- Soft end stop for the piston of a small air cylinder, one at each end of the piston; 40,000 a year in all.
- Seat: a 7.6 mm hub with a groove 7.1 mm across and 0.8 mm wide, centred 1.25 mm from a flat step 14.4 mm across. The striking face stands 2.5 mm from that step.
- It strikes either the floor of a 16 mm bore, which has an 8.6 mm opening in its middle, or a recess 14.4 mm across.
- Knock: 0.11 J at full air pressure, taken as 800 N. Metal meets after 1.1 mm.
- Air arrives at the rim and must reach the middle while the bumper is seated, on either face.
- Greased, -10 to 60 °C.
- It has to stay on the hub without glue.

The stop must take 800 N, spring back and snap over a hub, and 40,000 are needed a year. Injection moulded urethane of about 95 Shore A does this, and a shape that fits either way round needs only one mould.

The ring is 13 mm across, which leaves 0.7 mm a side in the recess for its bulge. An inner bead, 0.6 mm wide, snaps into the hub's groove. The inner edges are chamfered by 0.5 mm, so the striking face begins at 8.6 mm, where the opening ends.

Each face has a notch 1 mm wide and 0.3 mm deep right across, which lets air in to the middle. The two notches lie crosswise. About 63 mm² of face remains, so a knock gives 13 MPa. I expect 0.4 to 0.6 mm of squeeze, inside the 1.1 mm available; this has to be tested.

The mould parts at mid-thickness, with the gate on the rim.

The model, in build123d:

```python
"""Bumper; z runs along its axis from mid-thickness, which lies 1.25 mm from the hub's flat step."""

from build123d import *

BORE = 16
HUB_D = 7.6
BEAD_GROOVE_D = 7.1
BUMPER_D, BUMPER_T, BUMPER_R = 13, 2.5, 0.2
BUMPER_CHAMFER = 0.5  # keeps its face off the opening in the bore's floor
BEAD_W = 0.6
VENT_W, VENT_DEPTH = 1, 0.3  # notches that let air past a seated bumper


def rims(part, d, *heights):
    """The circular edges of diameter d at the given z."""
    circles = part.edges().filter_by(GeomType.CIRCLE)
    return [e for e in circles if abs(2 * e.radius - d) < 1e-4 and any(abs(e.arc_center.Z - z) < 1e-4 for z in heights)]


with BuildPart() as bumper:
    with BuildSketch():
        Circle(BUMPER_D / 2)
        Circle(HUB_D / 2, mode=Mode.SUBTRACT)
    extrude(amount=BUMPER_T / 2, both=True)
    fillet(rims(bumper, BUMPER_D, -BUMPER_T / 2, BUMPER_T / 2), BUMPER_R)
    chamfer(rims(bumper, HUB_D, -BUMPER_T / 2, BUMPER_T / 2), BUMPER_CHAMFER)
    # Bead that holds it on the hub
    with BuildSketch():
        Circle(HUB_D / 2)
        Circle(BEAD_GROOVE_D / 2, mode=Mode.SUBTRACT)
    extrude(amount=BEAD_W / 2, both=True)
    # Vent notches, crosswise on the two faces, so that it fits either way round
    for side, turn in ((1, 45), (-1, -45)):
        with BuildSketch(Plane.XY.offset(side * BUMPER_T / 2)):
            Rectangle(BORE, VENT_W, rotation=turn)
        extrude(amount=-side * VENT_DEPTH, mode=Mode.SUBTRACT)

result = bumper.part
```
